- Sits on the end of one wound stator tooth, guides the coil round it and keeps the wire off the iron. One design for both ends of twelve teeth: 2.4 million a year.
- Datum: the stack's end face, z = 0; u is the distance from the motor's axis along the tooth, v across it.
- Tooth: 4.6 wide from u = 18.3 to 24.8, yoke behind it. A 1.3 hole at u = 25.5 is free for locating.
- Slot films, 0.2 thick, stand 1.5 above the face on both flanks of the tooth. They run inward under its tip to v = ±4.2 and outward along the yoke.
- Coil: 48 turns of 0.56 wire between u = 18.5 and 24.6. Its ends rise at u = 25.1, v = ±3.3.
- A ring-shaped circuit board rests on the insulators at z = 5.4.
- Free space: radius 17.4 to 26.4, up to z = 6.5 at the closed end (4.9 within radius 18.6).
- Potted in epoxy later; winding to 130 °C.

Wire under tension has to turn 180° over the tooth's end without touching iron. The centre is therefore a saddle, 4.6 wide and 1.5 high, level with the films beside it. Its long edges have a 0.8 radius, so the first layer bends the films' ends round them.

Two cheeks hold the coil in. The inner one is 0.9 thick and 3.8 high. Below z = 1.7 it is only as wide as the tooth; above that it widens to 8.2, so it passes 0.2 over the films. The outer one stands on the yoke, 10.4 wide, and its 5.4 height carries the board. Two slots, 1 wide and open upward, lead the wire's ends to their places.

A tapered peg, 1.2 across at its root, drops into the 1.3 hole and keeps the piece from sliding. With 0.1 of play it doesn't grip, so the winder must hold the pieces at both ends against the stack until the coil traps them.

Glass-filled PBT is moulded with the parting at the face that lies on the stack, stepped up under the inner cheek's wings. Both cheeks taper slightly upward for release.

The model, in CadQuery:

```python
"""Tooth insulator. Sits on the stack's end at z = 0: a saddle for the coil between two cheeks, and a peg into the stack. The liners' ends flank the saddle."""

from math import cos, radians, sin, sqrt
import cadquery as cq

teeth = 12
pitch = 360 / teeth
yoke_u = 24.8
tooth_w = 4.6
peg_u = 25.5
peg_d = 1.2
peg_l = 1.5
liner_lap = 1.5
saddle_h, saddle_r = liner_lap, 0.8
inner_cheek_u, inner_cheek_w, inner_cheek_z, inner_cheek_h = 17.6, 8.2, saddle_h + 0.2, 3.8
outer_cheek_r, outer_cheek_w, outer_cheek_h, wire_slot_w, wire_slot_z = 26.2, 10.4, 5.4, 1, 2.2
coil_u0 = 18.5
wire_r = 25.3


def polar(r, angle):
    return r * cos(radians(angle)), r * sin(radians(angle))


wire_u, wire_v = polar(wire_r, pitch / 4)


def inner_section(draft):
    return (
        cq.Sketch()
        .rect(coil_u0 - inner_cheek_u - 2 * draft, inner_cheek_w - 2 * draft)
        .vertices()
        .fillet(0.3)
    )


def outer_section(draft):
    r, u, v = outer_cheek_r - draft, yoke_u + draft, outer_cheek_w / 2 - draft
    corner_u = sqrt(r**2 - v**2)
    return (
        cq.Sketch()
        .segment((u, -v), (corner_u, -v))
        .arc((corner_u, -v), (r, 0), (corner_u, v))
        .segment((corner_u, v), (u, v))
        .close()
        .assemble()
        .vertices()
        .fillet(0.3)
    )


saddle = (
    cq.Workplane(origin=(coil_u0, 0, 0))
    .box(yoke_u - coil_u0 + 0.5, tooth_w, saddle_h, centered=(False, True, False))
    .edges("|X and >Z")
    .fillet(saddle_r)
)
inner_foot = cq.Workplane(origin=(inner_cheek_u, 0, 0)).box(
    coil_u0 - inner_cheek_u, tooth_w, inner_cheek_z, centered=(False, True, False)
)
inner_cheek = (
    cq.Workplane(origin=((inner_cheek_u + coil_u0) / 2, 0, inner_cheek_z))
    .placeSketch(
        inner_section(0),
        inner_section(0.03).moved(cq.Location(cq.Vector(0, 0, inner_cheek_h - inner_cheek_z))),
    )
    .loft(ruled=True)
)
outer_cheek = (
    cq.Workplane()
    .placeSketch(
        outer_section(0),
        outer_section(0.05).moved(cq.Location(cq.Vector(0, 0, outer_cheek_h))),
    )
    .loft(ruled=True)
)
wire_slots = (
    cq.Workplane(origin=(0, 0, wire_slot_z))
    .pushPoints([(wire_u, -wire_v), (wire_u, wire_v)])
    .rect(4, wire_slot_w)
    .extrude(outer_cheek_h, taper=-2)
)
peg = cq.Workplane(
    obj=cq.Solid.makeCone(peg_d / 2 - 0.1, peg_d / 2, peg_l, cq.Vector(peg_u, 0, -peg_l))
)

result = (
    saddle.union(inner_foot)
    .union(inner_cheek)
    .union(outer_cheek)
    .cut(wire_slots)
    .union(peg)
)
```
